Two of these hold a line-sensing bar out in front of a small classroom car, one at each end. The inner end is bolted with an M3 screw under an acrylic deck; the outer end takes an M3 screw into the post that carries the bar. Measured from the deck screw, the post stands 31.6 mm forward and 17.2 mm outward. The middle of the bar's thickness hangs 12.8 mm below the arm's underside. Pupils drive the car into walls, and each arm then takes 18 N, straight back, at the level of the bar, or up to about twice that if one corner hits first. This happens often and must not crack it. We need 2,000 a year.

Repeated knocks rule out acrylic, so the arm is acetal, laser-cut from 3 mm sheet. The two 3.3 mm holes are 36 mm apart, which puts the arm 28.5 degrees off straight ahead.

The push acts 12.8 + 1.5 = 14.3 mm below the arm's mid-plane and gives 257 N mm, of which 226 bends the arm. The strip is 10 mm wide. Its weakest section is at the 4.8 mm eye, 20 mm from the root, where 5.2 mm of width is left: 226/(5.2 x 3²/6) = 29 MPa, about half of acetal's yield. A corner hit, at twice the load, about reaches yield and is to be tested.

A bump forces the tip down and the tail up against the deck. The root therefore ends in a head 18 mm wide, reaching 5 mm behind the screw, which spreads that pressure over the acrylic.

The part in CadQuery (millimetres):

```python
"""Arm. From the root hole along +x."""

import cadquery as cq

M3_HOLE = 3.3
ARM_L = 36
ARM_W, ARM_T, ARM_HEAD = 10, 3, (18, 6)
ARM_EYE_AT, ARM_EYE_D = 20, 4.8

head = (
    cq.Workplane("XY")
    .center(1 - ARM_HEAD[1] / 2, 0)
    .rect(ARM_HEAD[1], ARM_HEAD[0])
    .extrude(ARM_T)
    .edges("|Z")
    .fillet(1)
)

arm = (
    cq.Workplane("XY")
    .moveTo(0, -ARM_W / 2)
    .lineTo(ARM_L, -ARM_W / 2)
    .threePointArc((ARM_L + ARM_W / 2, 0), (ARM_L, ARM_W / 2))
    .lineTo(0, ARM_W / 2)
    .close()
    .extrude(ARM_T)
    .union(head)
    .faces(">Z")
    .workplane(origin=(0, 0, 0))
    .pushPoints([(0, 0), (ARM_L, 0)])
    .hole(M3_HOLE)
    .faces(">Z")
    .workplane(origin=(0, 0, 0))
    .pushPoints([(ARM_EYE_AT, 0)])
    .hole(ARM_EYE_D)
)

result = arm
```
